- Hand-set valve that damps the toe-down motion of a hydraulic ankle.
- Datum: its outer end; depths run inward.
- Bore in aluminium: 8.2 mm to 7.3 deep, 7.0 mm to 15.1, 6.0 mm to 28.2. Hard anodising then closes it by 0.025 mm.
- Oil enters at the foot and leaves by a window in the bore's side, 2.6 mm round by 1.6 mm high, 12.6 deep. It may not return this way.
- Check valve to be housed in the foot: a 3.6 mm bore, 8.5 deep, for ball, spring, stop and pressed seat.
- A 4 mm cross pin, 4.6 deep on the window's side, reaches to 2.65 mm from the axis. It has a flat, 1 mm from its own axis, that faces inward. It keeps the valve in and must end its turn.
- At 23 cm³/s: about 80 bar at the hard end, under 7 bar at the soft end, within half a turn of a 4 mm hex key. The setting must be readable at an index mark on the housing, on the pin's side.
- Peak 170 bar; −20 to 60 °C; water outside.
- 1,500 a year.

A rotary spool sets the flow in half a turn and doesn't rise out of its bore as a needle would. A spiral groove, 0.8 mm wide, passes the window and deepens from 0.35 to 1.3 mm over 158°, up to a 1.4 mm cross hole. At the shallow end 0.28 mm² is open, which throttles 23 cm³/s at about 80 bar. The oil meets a short edge with depth behind it, so cold oil changes the setting little.

The outside steps down with the bore, to 6.935 and 5.915 mm, so neither O-ring is dragged over the window. The upper ring keeps oil from the dial; the lower one stops it bypassing the groove. The last 3.2 mm are relieved to 5.7 mm, because the pressed seat swells them.

The pin runs in a groove cut half round, whose flats stop the turn. At 170 bar it holds back 650 N. Eight dots of falling size show the setting. The spool is turned from 420 stainless, broached and milled, then hardened and ground to keep its edges.

CAD program (build123d, mm):

```python
"""Plantar adjuster, at its hardest setting. The outer end is z = 0 and depths run to -z; window, pin and index lie toward -y."""

from math import cos, radians, sin, tan
from build123d import *

SPIGOT_PLAY = 0.05
GROOVE = {1: (1.4, 0.8), 1.5: (2.1, 1.2)}
CONE_ANGLE = 20
DIAL_D = 7.6
KEY_AF, KEY_DEPTH = 4, 2.5  # ISO 2936 hex key
DOTS, DOT_R, DOT_SMALL, DOT_LARGE = 8, 3, 0.5, 1.1
DIAL_TURN = 180
DIAL_H, VALVE_LAND_END, SPOOL_L = 7.2, 14.2, 27
VALVE_BORE = 7
NOSE_BORE = 6
SPOOL_PLAY, NOSE_PLAY = 0.065, 0.085  # the hard anodising takes 0.025 of each
TIP_D, TIP_L = 5.7, 3.2  # the tip, which its pressed seat swells, stands clear of the bore
STOP_DEPTH = 4.6
STOP_FLAT = 1
STOP_GROOVE_W = 2.9
STOP_CORE_R = 2.6
SPOOL_RING_DEPTH, NOSE_RING_DEPTH = 9.4, 17
METER_DEPTH, METER_HOLE, METER_START, METER_END, METER_RUN_OUT_R = 12.6, 1.4, -68, 90, 6
METER = {"Plantar": (0.8, 0.35, 1.3), "Dorsi": (0.5, 0.25, 1.5)}
SPOOL_HOLE = 2
CHECK_BORE = 3.6
CHECK_L = 8.5


def polar(radius, angle, centre=(0, 0)):
    return centre[0] + radius * cos(radians(angle)), centre[1] + radius * sin(radians(angle))


STOP_GROOVE_Z = -STOP_DEPTH - STOP_FLAT - SPIGOT_PLAY
FLIP = Rot(180, 0, 0)
BOTTOM = (Align.CENTER, Align.CENTER, Align.MIN)
TOP = (Align.CENTER, Align.CENTER, Align.MAX)


def rounded_outline(corners, plane=Plane.XY):
    """A polygon (x, y, radius) with its corners rounded."""
    with BuildSketch(plane) as sketch:
        with BuildLine():
            Polyline(*[c[:2] for c in corners], close=True)
        make_face()
        for x, y, radius in corners:
            if radius:
                fillet(sketch.vertices().sort_by_distance((x, y, 0))[0], radius)
    return sketch.sketch


def half_section(points):
    """The half section (radius, height) of a round piece; a third number rounds that corner."""
    return rounded_outline([(*point, 0)[:3] for point in points], Plane.XZ)


def ring_section(inner_d, outer_d, z, height, lower_r=0, upper_r=0):
    inner, outer = inner_d / 2, outer_d / 2
    return half_section([(inner, z, lower_r), (outer, z, lower_r), (outer, z + height, upper_r), (inner, z + height, upper_r)])


def oring_groove(bore, z, cord):
    """The groove from z upward, in a piece that seals in that bore."""
    width, depth = GROOVE[cord]
    return ring_section(bore - 2 * depth, bore + 1, z, width)


def land(d, z0, z1, first=0.0, last=0.0, angle=45):
    """A length of one diameter in a half section, with a chamfer at either end (negative in a bore)."""
    r, run = d / 2, 1 / tan(radians(angle))
    start = [(r - first, z0), (r, z0 + abs(first) * run)] if first else [(r, z0)]
    return start + ([(r, z1 - abs(last) * run), (r - last, z1)] if last else [(r, z1)])


def drill_point(d, angle=118):
    return d / 2 / tan(radians(angle / 2))


def blind_hole(steps, angle=118):
    """The half section of a hole from z = 0 down: (diameter, depth) of each step, then the drill's point."""
    points, top = [(0, 0)], 0
    for d, depth in steps:
        points += [(d / 2, -top), (d / 2, -depth)]
        top = depth
    return half_section(points + [(0, -top - round(drill_point(d, angle), 6))])


def cutter(section):
    with BuildPart() as tool:
        revolve(section, Axis.Z)
    return tool.part


def hex_socket(af, depth):
    """A broached socket from z = 0 down, with its pilot hole and chip room."""
    with BuildPart() as socket:
        with BuildSketch():
            RegularPolygon(af / 2, 6, major_radius=False, rotation=30)
        extrude(amount=-depth)
        revolve(blind_hole([(af - 0.05, depth + 0.3)], 140), Axis.Z)
    return socket.part


SPOOL_D, NOSE_D = VALVE_BORE - SPOOL_PLAY, NOSE_BORE - NOSE_PLAY
SPOOL_OUTSIDE = (
    land(TIP_D, -SPOOL_L, TIP_L - SPOOL_L, 0.3) + land(NOSE_D, TIP_L - SPOOL_L, -VALVE_LAND_END, (NOSE_D - TIP_D) / 2, angle=CONE_ANGLE)[1:]
    + land(SPOOL_D, -VALVE_LAND_END, -DIAL_H, 0.15) + land(DIAL_D, -DIAL_H, 0, 0, 0.15)
)
SPOOL_GROOVES = [(NOSE_BORE, -NOSE_RING_DEPTH - GROOVE[1][0] / 2), (VALVE_BORE, -SPOOL_RING_DEPTH - GROOVE[1][0] / 2)]
SPOOL_HOLE_L = SPOOL_L - METER_DEPTH + METER_HOLE


def dial_dots():
    """Place and diameter of each dot; the largest, for the most damping, stands at the index."""
    return [(polar(DOT_R, -90 + DIAL_TURN * k / (DOTS - 1)), DOT_LARGE + (DOT_SMALL - DOT_LARGE) * k / (DOTS - 1)) for k in range(DOTS)]


def meter_floor(valve, steps=8):
    """Points on the floor of the metering groove, which deepens by an equal share at each step."""
    _, least, greatest = METER[valve]
    return [polar(SPOOL_D / 2 - least * (greatest / least) ** (k / steps), METER_START + (METER_END - METER_START) * k / steps) for k in range(steps + 1)]


valve = "Plantar"

with BuildPart() as spool:
    revolve(half_section([(0, -SPOOL_L), *SPOOL_OUTSIDE, (0, 0)]), Axis.Z)
    for bore, z in SPOOL_GROOVES:
        revolve(oring_groove(bore, z, 1), Axis.Z, mode=Mode.SUBTRACT)
    add(hex_socket(KEY_AF, KEY_DEPTH), mode=Mode.SUBTRACT)
    for place, d in dial_dots():
        with Locations(place):
            Cone(0, d / 2, d / 2, align=TOP, mode=Mode.SUBTRACT)
    # The stop pin runs in this groove, and meets its flats after half a turn
    with BuildSketch(Plane.XY.offset(STOP_GROOVE_Z)):
        Circle(DIAL_D / 2)
        Circle(STOP_CORE_R, mode=Mode.SUBTRACT)
        Rectangle(DIAL_D, 2 * STOP_CORE_R, align=(Align.MAX, Align.CENTER), mode=Mode.SUBTRACT)
    extrude(amount=STOP_GROOVE_W, mode=Mode.SUBTRACT)
    with BuildSketch(Plane.XY.offset(-METER_DEPTH)):
        with BuildLine():
            floor = Spline(*meter_floor(valve))
            shallow = JernArc(floor @ 0, -(floor % 0), METER_RUN_OUT_R, 50)
            deep = JernArc(floor @ 1, floor % 1, METER_RUN_OUT_R, -50)
            ThreePointArc(shallow @ 1, (DIAL_D, 0), deep @ 1)
        make_face()
    extrude(amount=METER[valve][0] / 2, both=True, mode=Mode.SUBTRACT)
    with Locations(Pos(0, 0, -METER_DEPTH) * Rot(-90, 0, 0)):
        Cylinder(METER_HOLE / 2, SPOOL_D, align=BOTTOM, mode=Mode.SUBTRACT)
    # Room for the check valve
    with Locations(Pos(0, 0, -SPOOL_L) * FLIP):
        add(cutter(blind_hole([(CHECK_BORE, CHECK_L), (SPOOL_HOLE, SPOOL_HOLE_L)])), mode=Mode.SUBTRACT)

result = spool.part
```
